Job: insulate the rear half of a six-tooth stator from its coils, and carry a ring-shaped sensor board. 5,000 a year. The stack's rear face is z = 0, rearward positive.

- Teeth: 3.4 wide, at 30° and every 60° on. Slots: radius 12.5 to 18.5, mouths 2.4, corners R0.2. The stack is 16.5 long; a like liner enters 8 mm from the front.
- Coils: 0.42 wire, needle-wound through the mouths, 4.1 deep.
- Board: front face at z = 5.6, soldered to four pins, 1 × 6.5, ending at z = 7.7; a knurl 1.2 across holds each in its post. They stand at radius 19.4, at 30, 150, 210 and 330°. Coil ends wrap on them under the board.
- Motor cover: radius 19.2 at z = 0, leaning in 3°, with pockets of 2.2 radius round the pins.
- At 180° a 9.2 wide lead grommet reaches in to 19 mm from the axis; a lead passes at z = 4.75.
- Keep radius 12 clear for the rotor.

Thin walls round six slots, plus pin posts, call for one moulding. PA6-GF30 gives it the stiffness to stand the pull of winding.

Liners 1 mm thick go 8 mm into the slots, with 0.05 play and 0.6° of taper so they enter and release. With the front liner that leaves 0.5 between the two. A 1 mm plate covers each tooth, its edges rounded R1 under the wire. The needle's gaps lean 3°, because mould halves shut on each other there.

Inner coil guards rise to 5.6 and are the board's seat. The outer rim stops at 5.2. Four 3 mm posts end at 4.2 and grip each pin over 3 mm, which leaves 1.4 under the board for the wraps. Notches 4 wide let the coil ends out through the rim. At 180° the rim is open, 7 wide at the top, down to the stack, so the grommet's back stands free and the lead passes.

The model, in CadQuery:

```python
"""Rear insulator."""

import math
import cadquery as cq

CORE_DRAFT = 3
SHUT_OFF = 3  # the lean of edges along which a mould's halves shut on each other
TEETH, TOOTH_W, FIRST_TOOTH = 6, 3.4, 30
BORE_R, SHOE_R, YOKE_R = 11.5, 12.5, 18.5
SLOT_MOUTH = 2.4
LINER, LINER_PLAY, LINER_L, LINER_CORNER = 1, 0.05, 8, 0.5
PLATE = 1
RIM_H = 5.2
LEDGE = 0.35
REAR_GUARD_H = 5.6  # the Hall board lies on the rear insulator's coil guards
DRAFT = 0.6  # of slender moulded walls
POST_R, POST_D, POST_H, POST_NOTCH = 19.4, 3, 4.2, 4  # the coil ends are wrapped on the pins between post and board
POST_ANGLES = (30, 150, 210, 330)  # star point, V, W, U
PIN_GRIP = 3
PIN_HOLE = 0.99
LEAD_GAP = 7  # in the rear insulator's rim, down to the stack, so that the grommet's back stands free


def tan(degrees):
    return math.tan(math.radians(degrees))


def polar(radius, degrees):
    return radius * math.cos(math.radians(degrees)), radius * math.sin(math.radians(degrees))


POSTS = [polar(POST_R, a) for a in POST_ANGLES]


def turned(points):
    """The solid of revolution of an (r, z) outline."""
    return cq.Workplane("XZ").polyline(points).close().revolve(360, (0, 0, 0), (0, 1, 0))


def drafted(x0, x1, y0, y1, z_from, z_to, angle):
    """An oblong at z_from, narrowing by the draft angle on its way to z_to."""
    return (
        cq.Workplane("XY", origin=((x0 + x1) / 2, (y0 + y1) / 2, z_from))
        .rect(abs(x1 - x0), abs(y1 - y0))
        .extrude(z_to - z_from, taper=angle)
    )


def cut_around(body, tool, first=0):
    """Cuts the tool from the body once per tooth, starting at the angle first."""
    for i in range(TEETH):
        body = body.cut(tool.rotate((0, 0, 0), (0, 0, 1), first + i * 360 / TEETH))
    return body


def corners(body, z_min, z_max):
    """The curved edges whose centres lie between two heights."""
    return body.edges().filter(lambda e: e.geomType() != "LINE" and z_min < e.Center().z < z_max)


def peg(radius, z_from, z_to, angle):
    """A round boss or core pin that narrows from z_from to z_to."""
    return turned([(0, z_from), (radius, z_from), (radius - abs(z_to - z_from) * tan(angle), z_to), (0, z_to)])


def tooth_block(half, top):
    """A block over the tooth at +x, 2 x half wide at the stack's face and rounded above it; it widens into the slots."""
    wide, narrow = half + LINER_L * tan(DRAFT), half - top * tan(DRAFT)
    block = (
        cq.Workplane("YZ", origin=(BORE_R, 0, 0))
        .polyline([(-wide, -LINER_L), (wide, -LINER_L), (narrow, top), (-narrow, top)])
        .close()
        .extrude(YOKE_R + 1 - BORE_R)
    )
    if top:
        block = block.edges("|X and >Z").fillet(top)
    return block


def slot_fillings(inset):
    """The six slots from the stack's face down, inset from the sheets; they narrow on all sides, and their corners follow the liners'."""
    inner, outer, lean = SHOE_R + inset, YOKE_R - inset, LINER_L * tan(DRAFT)
    fillings = turned([(inner, 0), (inner + lean, -LINER_L), (outer - lean, -LINER_L), (outer, 0)])
    fillings = cut_around(fillings, tooth_block(TOOTH_W / 2 + inset, 0), FIRST_TOOTH)
    return corners(fillings, 1 - LINER_L, -1).fillet(LINER_CORNER + LINER + LINER_PLAY - inset)


def needle_gap():
    """The way of the winding needle through the slot at +x; between the liner's lips it leans by the shut-off angle."""
    tip = SLOT_MOUTH / 2 + LINER_PLAY
    face = tip + LINER_L * tan(SHUT_OFF)
    side = [(tip, -LINER_L), (face, 0), (face + REAR_GUARD_H * tan(DRAFT), REAR_GUARD_H)]
    return (
        cq.Workplane("YZ", origin=(BORE_R, 0, 0))
        .polyline(side + [(-y, z) for y, z in side[::-1]])
        .close()
        .extrude(SHOE_R + 2 - BORE_R)
    )


def insulator(guard):
    """Slot liners below the stack's face, z = 0; tooth plates, coil guards and rim above it."""
    lean = tan(DRAFT)
    shoe, yoke, flank = SHOE_R + LINER_PLAY, YOKE_R - LINER_PLAY, TOOTH_W / 2 + LINER_PLAY
    winding_room = turned([
        (shoe + LINER - REAR_GUARD_H * lean, REAR_GUARD_H),
        (shoe + LINER + LINER_L * lean, -LINER_L),
        (yoke - LINER - LINER_L * lean, -LINER_L),
        (yoke - LINER + REAR_GUARD_H * lean, REAR_GUARD_H),
    ])
    winding_room = cut_around(winding_room, tooth_block(flank + LINER, PLATE), FIRST_TOOTH)
    winding_room = corners(winding_room, 1 - LINER_L, PLATE + 1).fillet(LINER_CORNER)

    middle = (shoe + yoke) / 2
    ring = turned([
        (shoe - LEDGE, 0),
        (yoke + LEDGE, 0),
        (yoke + LEDGE - RIM_H * lean, RIM_H),
        (middle, RIM_H),
        (middle, guard),
        (shoe - LEDGE + guard * lean, guard),
    ])
    body = ring.union(slot_fillings(LINER_PLAY)).cut(winding_room)
    return cut_around(body, needle_gap())


rear = insulator(REAR_GUARD_H)

# the coil ends pass through the rim
notch = drafted(YOKE_R - 2, YOKE_R + 2, -POST_NOTCH / 2, POST_NOTCH / 2, RIM_H, POST_H, CORE_DRAFT)
for angle in POST_ANGLES:
    rear = rear.cut(notch.rotate((0, 0, 0), (0, 0, 1), angle))

# they carry the terminal pins
post = peg(POST_D / 2, 0, POST_H, DRAFT)
for x, y in POSTS:
    rear = rear.union(post.translate((x, y, 0)))
pin_holes = cq.Workplane("XY", origin=(0, 0, POST_H)).pushPoints(POSTS).circle(PIN_HOLE / 2).extrude(-PIN_GRIP)
rear = rear.cut(pin_holes)

rear = rear.cut(drafted(-YOKE_R - 2, 2 - YOKE_R, -LEAD_GAP / 2, LEAD_GAP / 2, RIM_H, 0, CORE_DRAFT))

result = rear
```
